Design the turning knob that locks a grille on top of a pool robot. All heights are from the grille's top face.

- The grille has an 8.4 mm hole with an 18.4 mm seat, 1.2 mm deep. A sponge washer, 18 × 10 × 3 mm, lies in it and must be squeezed to about 2 mm while the knob is turned.
- Below, the shell has an 11 mm round passage. The shell's underside is 5 mm down and bears two pips, 0.4 mm high, which hold the cam at locked.
- A cam underneath does the locking. Its top is 5.45 mm down as it passes the pips, with a socket 3 mm deep: 6.72 mm round, 5.32 mm across two flats. It is 4.8 mm thick and has a 3.3 mm hole for a 2.9 × 9.5 mm thread-forming screw from below.
- Turn: 90°, by fingers or a coin 2.3 mm thick.
- Pull: 6 N.
- Stand no more than 4 mm above the grille.
- Pool water and sun; 30,000 a year.

Head, shank and drive flats are one injection moulding in acetal, which turns easily in the plastic hole and needs no plating. Plain acetal chalks and cracks in the sun, so it must be a UV-stabilised grade.

The head is 21 mm across and 3 mm thick. While it is turned past the pips it rides 0.2 mm above the grille, so it stands 3.2 mm proud. Once locked, the sponge lifts it 0.45 mm, until the cam meets the shell; it then stands 3.65 mm proud, within the 4 mm allowed. Two raised pads give the fingers a hold, and the 2.6 mm slot between them takes the coin.

A recess under the head, 0.6 mm deep, centres the washer. With the 0.2 mm gap and the 1.2 mm seat it leaves 2 mm during the turn, and 2.45 mm once locked. The 3 mm sponge is still squeezed there, so it pushes the knob up and keeps the cam pulled against the shell, behind the pips.

The 8 mm shank ends in a shoulder on which the cam seats. Below it a 3 mm tongue, 6.6 mm round and 5.2 across flats, carries the turning torque, so the screw only clamps. The screw's hole is cored from below and stops short of the visible face.

CAD program (CadQuery, mm):

```python
"""Outlet lock. z = 0 is the underside of its head, 0.2 mm above the grille's top face while it is turned. Two pads on the head leave a slot for a coin; the cam keeps the lock in the grille."""

import math
import cadquery as cq

WALL = 2.5
PILOT = {2.9: 2.3, 3.5: 2.8, 4.2: 3.35}  # cored holes for the thread-forming screws
TOP_Z = 200
LOCK_D = 21
LOCK_PLAY = 0.2
LOCK_PAD_D = 18
LOCK_PAD_RECESS = 0.6
LOCK_HEAD = 3
LOCK_SHANK = 8
LOCK_DETENT = 0.4
CAM_SOCKET = 3
CAM_Z = TOP_Z - 2 * WALL - LOCK_DETENT - 0.05


def slope(degrees):
    return math.tan(math.radians(degrees))


def peg(start, end, d, draft=1.0):
    """A round boss or pin, d across at its start, narrowing toward its end by the draft."""
    way = cq.Vector(end) - cq.Vector(start)
    return cq.Workplane(obj=cq.Solid.makeCone(d / 2, d / 2 - way.Length * slope(draft), way.Length, cq.Vector(start), way))


def lock_flats(top, play=0.0):
    """The end of the lock's shank, or the cam's socket for it."""
    end = cq.Workplane("XY", origin=(0, 0, top - CAM_SOCKET))
    return end.circle(3.3 + play).extrude(CAM_SOCKET).intersect(end.rect(2 * (2.6 + play), 10).extrude(CAM_SOCKET))


r, shoulder, disc = LOCK_D / 2, CAM_Z - TOP_Z - LOCK_PLAY, LOCK_HEAD - 1.2
lock = (
    cq.Workplane("XZ")
    .polyline([(0, shoulder), (LOCK_SHANK / 2 - 0.1, shoulder), (LOCK_SHANK / 2, LOCK_PAD_RECESS), (LOCK_PAD_D / 2 + 0.2, LOCK_PAD_RECESS), (LOCK_PAD_D / 2 + 0.2, 0),
               (r, 0), (r, disc), (r - 1, disc), (r - 1.3, LOCK_HEAD), (0, LOCK_HEAD)])
    .close()
    .revolve(360, (0, 0), (0, 1))
    .union(lock_flats(shoulder))
    .cut(peg((0, 0, shoulder - CAM_SOCKET), (0, 0, -0.2), PILOT[2.9] + 0.1, 0.5))
    .cut(cq.Workplane("XY", origin=(0, 0, disc)).rect(2.6, 2 * r).extrude(LOCK_HEAD - disc))
)

result = lock
```
